- A cross-frame in the bow of a one-metre survey boat. It stiffens the hull and holds the front of the battery tray and a satellite antenna's bracket.
- Datum: centreline (y) and the lowest point of the keel (z), in mm.
- The hull is formed ASA. Where the frame stands, its inside lies at z = 52 over the keel, out to y = ±59, and at z = 75 over the channels beside it. Its sides lie at y = ±202 at z = 80 and ±207 at z = 158.
- The deck is bonded on later, with its joint at z = 170. Above that its sides slope in, to y = ±200 at z = 190.
- Tray: M5 screws at (±90, 96). Two packs of 4.5 kg push forward with 265 N at 3 g.
- Bracket: M5 screws at (−88, 176) and (−112, 176), for a 0.13 kg antenna.
- Bilge water must run aft along the keel.
- 150 a year.

Bonding to an ASA hull suggests ASA: one adhesive serves, and frame and shell expand alike. The frame is cut flat from 4 mm sheet, with no tool.

Its outline follows the hull's section: a tongue down to the keel at z = 52, shoulders over both channels at 75, and sides that lean with the hull. The 265 N from the packs can so pass into the hull along the edge below the joint, through fillets of adhesive.

The top stops at z = 190, which leaves 14 mm above the bracket's screws. Where it rises past the joint it stands about 6 mm inside the deck's slope, so the deck can be lowered over it.

A slot 20 mm wide and 8 high at the keel lets water run aft. The four screw holes are 5.5 mm and are cut with the outline.

The part in FreeCAD (millimetres):

```python
"""Fore bulkhead."""

import math
import FreeCAD as App
import Part
from FreeCAD import Vector

LENGTH, BEAM = 1000, 488
FENDER_OUT = 8
WALL = 4
STEM = LENGTH - FENDER_OUT
HALF = BEAM / 2 - FENDER_OUT
NOSE_R = 140
SHOULDER_X = 600
NOSE_X = STEM - NOSE_R
SHOULDER_R = ((NOSE_X - SHOULDER_X) ** 2 + HALF**2 - NOSE_R**2) / (2 * (HALF - NOSE_R))
FLANGE = 20
SEAM = 170
FLANK = 24
KEEL, CHANNEL = 36, 58
TOPSIDE = 4
ROCKER_X, ROCKER_R, ROCKER_RISE = 580, 300, 15  # where the keel turns up to the bow, its radius, and its slope in degrees
SHAFT_Y = 120
MOUTH = 116
TUNNEL_LEAN = 5
BULKHEAD_T = 4
FORE_X = 660
TRAY_Z = 78
TRAY_BOLT_Y, BOLT_UP = 90, 18
BOW_GNSS_AT = (710, -100)
MAST_BOLT_Z = 176
LIMBER_W, LIMBER_H = 20, 8  # bilge water runs aft to the drain


def cos(a):
    return math.cos(math.radians(a))


def tan(a):
    return math.tan(math.radians(a))


def hull_side(z):
    """The hull's inside half width amidships."""
    return HALF - FLANGE - WALL / cos(TOPSIDE) - (SEAM - WALL - z) * tan(TOPSIDE)


def deck_side(z):
    return HALF - FLANGE - WALL / cos(FLANK) - (z - SEAM - WALL) * tan(FLANK)


def bow_floor(x, level=CHANNEL):
    """The height of the hull's inside where keel or channel rises straight to the bow."""
    return level + WALL + (x - ROCKER_X - (KEEL + ROCKER_R - level - WALL) * tan(ROCKER_RISE / 2)) * tan(ROCKER_RISE)


def bulkhead(x, floor, crown, top, holes):
    """A frame from the keel over both channels to the sides."""
    narrowing = SHOULDER_R - math.sqrt(SHOULDER_R**2 - (1.1 * max(x + BULKHEAD_T - SHOULDER_X, 0)) ** 2)
    side, slope = lambda z: hull_side(z) - narrowing, lambda z: deck_side(z) - narrowing - 6
    keel = lambda z: SHAFT_Y - MOUTH / 2 - WALL / cos(TUNNEL_LEAN) + (z - KEEL) * tan(TUNNEL_LEAN)
    shoulder = slope(max(top, SEAM + 10))
    half = [(LIMBER_W / 2, floor + LIMBER_H), (LIMBER_W / 2, floor), (keel(floor) - 10, floor), (keel(floor) - 1.5, floor + 8), (keel(crown) - 2, crown),
            (side(crown + 5) - 5, crown), (side(crown + 5), crown + 5), (side(SEAM - 12), SEAM - 12), (shoulder, top)]
    points = [Vector(0, y, z) for y, z in half] + [Vector(0, -y, z) for y, z in half[::-1]]
    frame = Part.Face(Part.makePolygon(points + points[:1])).extrude(Vector(BULKHEAD_T, 0, 0))

    # round the limber hole and the top corners
    for y, z, radius in ((LIMBER_W / 2, floor + LIMBER_H, 4), (shoulder, top, 6)):
        corners = [e for e in frame.Edges
                   if Vector(e.CenterOfMass.x, abs(e.CenterOfMass.y), e.CenterOfMass.z).distanceToPoint(Vector(BULKHEAD_T / 2, y, z)) < 0.001]
        frame = frame.makeFillet(radius, corners)

    bores = [Part.makeCylinder(d / 2, BULKHEAD_T, Vector(0, y, z), Vector(1, 0, 0)) for places, d in holes for y, z in places]
    return frame.cut(bores)


TRAY_BOLTS = [(y, TRAY_Z + BOLT_UP) for y in (TRAY_BOLT_Y, -TRAY_BOLT_Y)]
MAST_BOLTS = [(BOW_GNSS_AT[1] + y, MAST_BOLT_Z) for y in (12, -12)]

face = FORE_X + BULKHEAD_T

result = bulkhead(FORE_X, bow_floor(face, KEEL), bow_floor(face), MAST_BOLT_Z + 14, [(TRAY_BOLTS + MAST_BOLTS, 5.5)])
Part.show(result)
```
